Design the input shaft for a robot's wrist gear. A belt pulley drives it at up to 5,000 rpm, and it turns the gear's wave generator.

All positions lie along the axis from the gear's mounting face, plus toward the pulley:

- wave generator, bore 6.02: 0 to -15, set screw at -9
- bearing 686 (6 x 13 x 5): 0 to 5, this one locates the shaft
- second 686: -15 to -20
- lip seal for an 8 mm track: 5.5 to 8.5, it holds the gear's grease in
- pulley, bore 6.02, teeth from 9 to 16, set screw at 12.5
- inside of a cover: 18.5

The belt pulls sideways with up to 80 N, always from the same direction. Peak torque is about 0.3 N m and reverses. The pulley must slide off its end for a belt change. 1,000 a year.

Bores of 6 mm fix most of the diameter. At the first bearing the belt's 80 N acts with a lever of 10 mm, which gives 800 / 21.2 = 38 MPa of bending, so plain C45 is ample. The surface matters more, because the seal's lip runs on it at 2 m/s.

I turn the shaft from bar, 37 mm long, from -20 to 17. A collar of 8 mm between bearing and pulley does three jobs. It is the seal's track, the shoulder for the locating bearing, and the stop for the pulley. The track is induction hardened to 50 HRC and ground. Toward the pulley it tapers by 0.4 mm over 1.1 mm, so the lip rides up without being cut.

The belt's pull stays still while the shaft turns, so the inner rings must be tight: the journals are ground to 6.006 mm. Two flats, 6 mm long and 0.5 mm deep, lie under the set screws.

The model, in FreeCAD:

```python
"""Bend shaft. z = 0 lies 3 mm from the gear's mounting face, toward the pulley: the brief's positions are z + 3."""

import math
import FreeCAD as App
import Part
from FreeCAD import Vector

LEAD_IN = 0.5
JOURNAL = 0.006
SEAL_RISE, SEAL_RAMP = 0.4, 1.1  # the lead-in of 20 degrees over which a lip or an O-ring goes on
GEAR14_LENGTH = 25
GEAR14_CUP_DEPTH = 15
SHAFT_FLAT = 0.5
B686 = (6, 13, 5)
BEND_SEAL = (8, 12, 3)
PULLEY_HUB = 5
PULLEY_RIM = 1
PULLEY_WIDE = 7
FORK_WIDE = 100
WRIST_OUTPUT = 30.5


def chamfered(*corners):
    """A polygon in the XZ plane. A third number chamfers that corner."""
    points = [Vector(corner[0], 0, corner[1]) for corner in corners]
    outline = []
    for i, (x, z, *size) in enumerate(corners):
        point = points[i]
        if size:
            for neighbour in (points[i - 1], points[(i + 1) % len(points)]):
                outline.append(point + (neighbour - point).normalize() * size[0])
        else:
            outline.append(point)
    return Part.Face(Part.makePolygon(outline + outline[:1]))


BEND_SKIRT = WRIST_OUTPUT + GEAR14_LENGTH - FORK_WIDE / 2
TRACK = PULLEY_HUB + PULLEY_RIM  # where a pulley's teeth begin
TRACK_END = TRACK + PULLEY_WIDE
PULLEY_SCREW = TRACK + PULLEY_WIDE / 2  # height


def shaft_flat(d, low, high):
    return Part.makeBox(d / 2 + SHAFT_FLAT + 5, 2 * d, high - low, Vector(d / 2 - SHAFT_FLAT, -d, low))


def seal_ramp(r, z, way, rise):
    """A seal's lead-in goes through (r, z) and widens along way: the point on it that lies rise further out."""
    return r + rise, z + way * rise * SEAL_RAMP / SEAL_RISE


BEND_PULLEY_OFF = 8.5
WAVE_SCREW = 9  # height of a wave generator's set screw
BEND_GEAR_Z = BEND_SKIRT - BEND_PULLEY_OFF
FLAT_LONG = 6
BEND_FLATS = (BEND_GEAR_Z - WAVE_SCREW, PULLEY_SCREW)
BEND_TRACK = (BEND_GEAR_Z + B686[2], TRACK - SEAL_RAMP)


def bend_shaft_section(stock=0):
    """The collar between bearing and pulley is the seal's track: 50 HRC, plunge ground. stock: what is left for the grinder."""
    r, collar, end = (B686[0] + JOURNAL) / 2 + stock, BEND_SEAL[0] / 2, BEND_GEAR_Z - GEAR14_CUP_DEPTH - B686[2]
    return [(0, end), (r, end, LEAD_IN + stock), (r, BEND_TRACK[0]), (collar + stock, BEND_TRACK[0], 0.3 + stock), seal_ramp(collar, BEND_TRACK[1], -1, stock),
            (collar - SEAL_RISE, TRACK), (r, TRACK), (r, TRACK_END + 1, LEAD_IN + stock), (0, TRACK_END + 1)]


shaft = chamfered(*bend_shaft_section()).revolve(Vector(0, 0, 0), Vector(0, 0, 1), 360)
for z in BEND_FLATS:
    shaft = shaft.cut(shaft_flat(B686[0], z - FLAT_LONG / 2, z + FLAT_LONG / 2))

result = shaft
Part.show(result)
```
